The wearer of an air-powered arm needs a stop and a start button at his left hip, where his free hand finds them. This part holds both on his waist belt.

- Belt: webbing 50 mm wide and 2 mm thick, curved to a 110 mm radius where the part sits. The part is sewn to it and must not slide or turn.
- Stop button: M16 neck, 30 mm head, reaching 35 mm below its panel with its terminals; panel nut 19 mm across flats.
- Start button: M12 neck, 16 mm flange, 22 mm deep; nut 14 mm across flats.
- Both are pressed from above, the stop with a slap of the hand. Leave at least 5 mm between their heads.
- Three thin wires leave downward.
- Sweat and dust; one a year.

One box a year rules out a mould, and a belt loop behind a hollow body is awkward to mill. Printed in PA12 powder, box and loop are one tough piece without supports.

The body measures 64 × 58 × 34 mm with 2.5 mm walls. The buttons stand side by side in the top, in holes of 16.3 and 12.3 mm, with 8 mm between their heads. The 58 mm height covers the stop button's terminals. The bottom is open: nuts and wires go in there, loose powder comes out, and sweat can't collect.

The belt slot is 51 mm high and 3 mm deep. Over the loop's 26 mm width a belt of 110 mm radius bows by 26² / (8 × 110) = 0.8 mm, which the spare millimetre takes up. Four 2.5 mm holes through loop and rear wall take the stitches that keep the box in place.

The model, in build123d:

```python
"""Button box. Open below, with the buttons on top and a loop for the belt behind; its Y is up, its Z away from the wearer"""

from math import acos, atan2, cos, degrees, dist, radians, sin
from build123d import *

BOX_SIZE = (64, 58, 34)
BOX_WALL = 2.5
BOX_LOOP = (26, 3)
STITCH_D = 2.5
STOP_BUTTON, START_BUTTON, PANEL_PLAY = (-13, 16), (18, 12), 0.3  # place along the box, and thread
BELT_W = 50
Y = Vector(0, 1, 0)
Z = Vector(0, 0, 1)
ON_BASE = (Align.CENTER, Align.CENTER, Align.MIN)


def polar(r, angle):
    return r * cos(radians(angle)), r * sin(radians(angle))


def aim(at, z_dir, x_dir=None):
    """A place whose Z points along z_dir."""
    return Plane(origin=at, z_dir=z_dir, x_dir=x_dir).location


def block(x0, x1, y0, y1, z0, z1, mode=Mode.ADD):
    with Locations((x0, y0, z0)):
        Box(x1 - x0, y1 - y0, z1 - z0, align=Align.MIN, mode=mode)


def boss(starts, along, d, length, mode=Mode.ADD):
    with Locations(*[aim(at, along) for at in starts]):
        Cylinder(d / 2, length, align=ON_BASE, mode=mode)


def drill(mouths, along, d, depth):
    boss(mouths, along, d, depth, Mode.SUBTRACT)


def wrap(circles):
    """The outline that runs anticlockwise round (x, y, radius) circles; a negative radius is a hollow, 0 a corner."""
    tangents = []
    for (x0, y0, r0), (x1, y1, r1) in zip(circles, circles[1:] + circles[:1]):
        normal = degrees(atan2(y1 - y0, x1 - x0) - acos((r0 - r1) / dist((x0, y0), (x1, y1))))
        tangents.append((Vector(x0, y0) + Vector(polar(r0, normal)), Vector(x1, y1) + Vector(polar(r1, normal))))
    with BuildSketch() as outline:
        with BuildLine():
            for (a, b), (c, _) in zip(tangents, tangents[1:] + tangents[:1]):
                Line(a, b)
                if (c - b).length > 1e-6:
                    TangentArc(b, c, tangent=b - a)
        make_face()
    return outline.sketch


def rounded(x0, x1, y0, y1, r):
    return wrap([(x1 - r, y0 + r, r), (x1 - r, y1 - r, r), (x0 + r, y1 - r, r), (x0 + r, y0 + r, r)])


(w, h, t), wall, (loop, slot) = BOX_SIZE, BOX_WALL, BOX_LOOP
with BuildPart() as p:
    extrude(Plane.XZ * rounded(-w / 2, w / 2, 0, t, 2 * wall), h / 2, both=True)
    extrude(Plane.XZ.offset(wall - h / 2) * rounded(wall - w / 2, w / 2 - wall, wall, t - wall, wall), h, mode=Mode.SUBTRACT)
    block(-loop / 2, loop / 2, -h / 2, h / 2, -slot - wall, 0)
    block(-loop / 2, loop / 2, -BELT_W / 2 - 0.5, BELT_W / 2 + 0.5, -slot, 0, Mode.SUBTRACT)
    drill([(x, y, -slot - wall) for x in (-loop / 4, loop / 4) for y in (-BELT_W / 4, BELT_W / 4)], Z, STITCH_D, slot + 2 * wall)  # it is stitched to the belt through these
    for x, d in (STOP_BUTTON, START_BUTTON):
        drill([(x, h / 2, t / 2)], -Y, d + PANEL_PLAY, wall)

result = p.part
```
